In an air gripper, this part turns the piston's stroke into the motion of three jaws at 0/120/240°. Zero is the end of the piston rod, closed; heights run forward.
- Rod: 15.9 outside, with a 12.5 seat 2.1 deep and an M12 x 1 thread to depth 17. Tightened to 5 N m from the front.
- A fixed 7.9 tube passes through the middle.
- Jaw hooks slope 36° from the axis, inward going up. Their inner faces lie at radius 5 at height 9.2. Wings are 7.97 wide and 2.92 thick, from height 5.6 to 14.1, on 4.0 necks; 3.2 is free behind them. Their backs start at 6.1, and their noses are cut off upright at radius 4.3, clear of the tube.
- Stroke 5.64 forward; a cover plate lies at 15.1.
- M2 cover screws reach into the cam's travel at radius 12.5, 60/180/300°.
- Force: 453 N pushing, 363 N pulling, shared by the hooks.
- Greased for life; 1,500 a year.

Hooks slide in this part under load for its whole life, so it is 42CrMo4 at 30 HRC, turned, with tracks milled on an indexing angle fixture, then nitrocarburised.

The tracks are 8.4 wide and 3 deep with a 5 mm neck, which leaves each wing about 1.5 mm of lip to pull on. The height of 9.2 is a balance. Fully forward, the cam stops 0.26 short of the cover plate; fully back, lips and wings still overlap by 2.6 mm. A 0.5 chamfer round each track's mouth leads the hook in.

The outside is 26 across. Three flats 10.2 from the axis pass the cover screws and also take a three-sided key for tightening.

The shank has a close 12.46 pilot to centre it, then the thread. At the thread's relief, 10.6 outside and 8.2 inside, 35 mm² carries the 363 N pull at 10 MPa, besides about 59 MPa from tightening.

CAD program (CadQuery, mm):

```python
"""Wedge cam."""

from math import cos, radians, sin, tan
import cadquery as cq

JAW_ANGLES = (0, 120, 240)
WEDGE_ANGLE = 36  # from the axis
WEDGE_SLOPE = tan(radians(WEDGE_ANGLE))
EDGE = 0.3  # broken edges and lead-ins
SHANK_PLAY = 0.04
CAM_H = 9.2
CAM_D = 26
CAM_TOP_D = 24
CAM_SKIRT_D, CAM_SKIRT_H = 24, 4.8  # this step cuts the lips' lower ends square
CAM_FLAT_R = 10.2
CAM_CORNER = 5
CAM_BORE_D = 8.2
CAM_PILOT_D, CAM_PILOT_L, CAM_RELIEF_D, CAM_RELIEF_W = 12.5, 1.8, 10.6, 2
CAM_THREAD = 12
CAM_SHANK_L = 15.5
CAM_TIP = 0.7
TRACK_R = 5  # the track's floor at the cam's top face
TRACK_W, TRACK_T, TRACK_NECK_W = 8.4, 3, 5  # its corners are as sharp as the T-slot cutter's
TRACK_LEAD = 0.5  # chamfer round each track's mouth


def cam_section():
    """The cam seen along its axis, as a bar of the cam's full length."""
    length = CAM_SHANK_L + CAM_H
    base = cq.Workplane("XY", origin=(0, 0, -CAM_SHANK_L))
    return (
        base.polygon(3, 4 * CAM_FLAT_R)
        .extrude(length)
        .intersect(base.circle(CAM_D / 2).extrude(length))
        .edges("|Z")
        .filter(lambda e: abs(e.Center().y) > 1)
        .fillet(CAM_CORNER)
    )


def cam_shank():
    """The cam's outside from its tip to its rim, with the thread's relief."""
    thread, pilot, relief = CAM_THREAD / 2, (CAM_PILOT_D - SHANK_PLAY) / 2, CAM_RELIEF_D / 2
    return [
        (thread - CAM_TIP, -CAM_SHANK_L),
        (thread, CAM_TIP - CAM_SHANK_L),
        (thread, -CAM_PILOT_L - CAM_RELIEF_W),
        (relief, -CAM_PILOT_L - CAM_RELIEF_W),
        (relief, -CAM_PILOT_L),
        (thread, -CAM_PILOT_L),
        (pilot, pilot - thread - CAM_PILOT_L),
        (pilot, 0),
        (CAM_SKIRT_D / 2, 0),
        (CAM_SKIRT_D / 2, CAM_SKIRT_H),
        (CAM_D / 2, CAM_SKIRT_H),
    ]


def cam_top():
    """The cam's outside from its rim to its top face."""
    return [(CAM_D / 2, CAM_H - (CAM_D - CAM_TOP_D) / 2 / WEDGE_SLOPE), (CAM_TOP_D / 2, CAM_H)]


def track():
    """A sloping T-track, drawn square to the wedge: x runs across, y away from the axis, and the normal uphill."""
    uphill = (-sin(radians(WEDGE_ANGLE)), 0, cos(radians(WEDGE_ANGLE)))
    plane = cq.Plane(origin=(TRACK_R, 0, CAM_H), xDir=(0, -1, 0), normal=uphill)
    return (
        cq.Workplane(plane)
        .moveTo(0, TRACK_T / 2)
        .rect(TRACK_W, TRACK_T)
        .extrude(CAM_D, both=True)
        .moveTo(0, CAM_H / 2)
        .rect(TRACK_NECK_W, CAM_H)
        .extrude(CAM_D, both=True)
    )


def track_mouth():
    """The opening of a track in the cam's top face, with its chamfer."""
    across = TRACK_T / cos(radians(WEDGE_ANGLE))
    outline = (
        cq.Sketch()
        .rect(across + 2 * TRACK_LEAD, TRACK_W + 2 * TRACK_LEAD)
        .vertices()
        .fillet(TRACK_LEAD + EDGE)
    )
    return (
        cq.Workplane("XY")
        .placeSketch(outline)
        .extrude(TRACK_LEAD + EDGE / 2, taper=45)
        .rotate((0, 0, 0), (1, 0, 0), 180)
        .translate((TRACK_R + TRACK_LEAD * WEDGE_SLOPE + across / 2, 0, CAM_H))
    )


bore = CAM_BORE_D / 2
inside = [(bore + EDGE, CAM_H), (bore, CAM_H - EDGE), (bore, EDGE - CAM_SHANK_L), (bore + EDGE, -CAM_SHANK_L)]
cam = (
    cq.Workplane("XZ")
    .polyline(cam_shank() + cam_top() + inside)
    .close()
    .revolve(360, (0, 0, 0), (0, 1, 0))
    .intersect(cam_section())
)
for angle in JAW_ANGLES:
    cam = cam.cut(track().rotate((0, 0, 0), (0, 0, 1), angle))
    cam = cam.cut(track_mouth().rotate((0, 0, 0), (0, 0, 1), angle))

result = cam
```
